Above the forks of a pallet truck stands an arch that the pallet comes up against, and this is its front plate, with its front 85 mm ahead of the battery box. Heights are from the floor, widths from the centre line. The arch stands on the fork tops at 85, and the forks reach from ±162.5 to ±342.5. Two load sensors, 58 wide and 208 high, are centred on its front at (±237, 214), with fixing threads 160 apart and a 4 mm lead each at height 264; in a hard stop the pallet pushes on them with 4.4 kN in all. A camera at height 425 looks forward from 33 mm behind the plate, through lenses at ±24. Edge strips at the back support the plate's rim. Four 20 mm posts, welded to its back at (±240, 190) and (±215, 390), take the screws that hold the arch to the battery box. People brush past it; 300 a year.

Each sensor passes 2.2 kN to a leg of the plate. The legs are 122 mm wide, from ±178 to ±300, and rest on the strips along both edges. With the push spread over the sensor's 58 x 208 mm, a 4 mm sheet of S235 would see about 92 MPa. But the deck of a Euro pallet is 44 mm thick, so on the forks it ends at 129 and meets only the lowest 19 mm of the sensor. The bending moment is 2,200 x (122/4 - 58/8) = 51,150 Nmm, and only some 81 mm of the leg's height carries it, from the foot to 0.3 of the span above the deck. In a 4 mm sheet that makes 51,150 x 6 / (81 x 4²) = 237 MPa, over the yield point of 235.

So the plate is 6 mm thick, which brings the stress down to 51,150 x 6 / (81 x 6²) = 105 MPa. Its front is fixed at 85 mm, so its back lies at 79. The designers of the pieces behind it are asked for strips and posts 79 mm long, 2 mm shorter than a 4 mm plate would need, and for M4 x 10 screws for the sensors in place of M4 x 8.

The camera looks through a window of 344 x 100 mm. From 33 mm behind, that leaves it more than 45° of view up and down, and more to the sides.

Everything else is cut in the same laser pass: four 4.5 mm holes for the sensors' screws, which come from behind, two 8 mm holes for their leads, and the opening between the legs. The sheet stays flat. Its outer corners are rounded and its edges broken by 0.3 mm, brushed by hand, as people touch them.

The model, in CadQuery:

```python
"""Arch face."""

import cadquery as cq

SIDES = (-1, 1)
CLEAR = {3: 3.4, 4: 4.5, 5: 5.5, 6: 6.6, 8: 9, 10: 11, 12: 13.5, 16: 17.5}
EDGE_BREAK = 0.3  # brushed onto the laser-cut edges that a hand meets


def mirrored(half):
    """A half outline in (y, z), from the bottom up, completed on the other side."""
    return [*half, *[(-y, z) for y, z in reversed(half)]]


FORK_TOP = 85
ARCH_DEPTH = 85
ARCH_FACE_T = 6  # a pallet's deck pushes on the lowest 19 mm of the sensors alone
ARCH_OUT = [(300, FORK_TOP), (300, 335), (190, 510)]
ARCH_OUT_R = 8
ARCH_IN = [(178, FORK_TOP), (178, 290), (130, 352)]
ARCH_IN_R = 12
ARCH_WINDOW = (172, 372, 472)  # half width, bottom, top
ARCH_WINDOW_R = 8
STRIP_Y = 237
STRIP_Z = 214
STRIP_PITCH = 160

ARCH_BACK = ARCH_DEPTH - ARCH_FACE_T
STRIP_SCREWS = [(s * STRIP_Y, STRIP_Z + k * STRIP_PITCH / 2) for s in SIDES for k in SIDES]


def arch(half, radius):
    """A plate inside a mirrored half outline, rounded at all corners but the lowest."""
    return (
        cq.Workplane("YZ", origin=(ARCH_BACK, 0, 0))
        .polyline(mirrored(half))
        .close()
        .extrude(ARCH_FACE_T)
        .edges("|X")
        .edges("not <Z")
        .fillet(radius)
    )


half_width, bottom, top = ARCH_WINDOW
window = (
    cq.Workplane("YZ", origin=(ARCH_BACK, 0, (bottom + top) / 2))
    .rect(2 * half_width, top - bottom)
    .extrude(ARCH_FACE_T)
    .edges("|X")
    .fillet(ARCH_WINDOW_R)
)

# Chamfers the outline and the windows of a cut sheet, on both faces.
sheet = (
    arch(ARCH_OUT, ARCH_OUT_R)
    .cut(arch(ARCH_IN, ARCH_IN_R))
    .cut(window)
    .faces("|X")
    .edges()
    .chamfer(EDGE_BREAK)
)

holes = (
    cq.Workplane("YZ", origin=(ARCH_BACK, 0, 0))
    .pushPoints(STRIP_SCREWS)
    .circle(CLEAR[4] / 2)
    .extrude(ARCH_FACE_T)
    .pushPoints([(s * STRIP_Y, STRIP_Z + 50) for s in SIDES])
    .circle(8 / 2)
    .extrude(ARCH_FACE_T)
)

result = sheet.cut(holes)
```
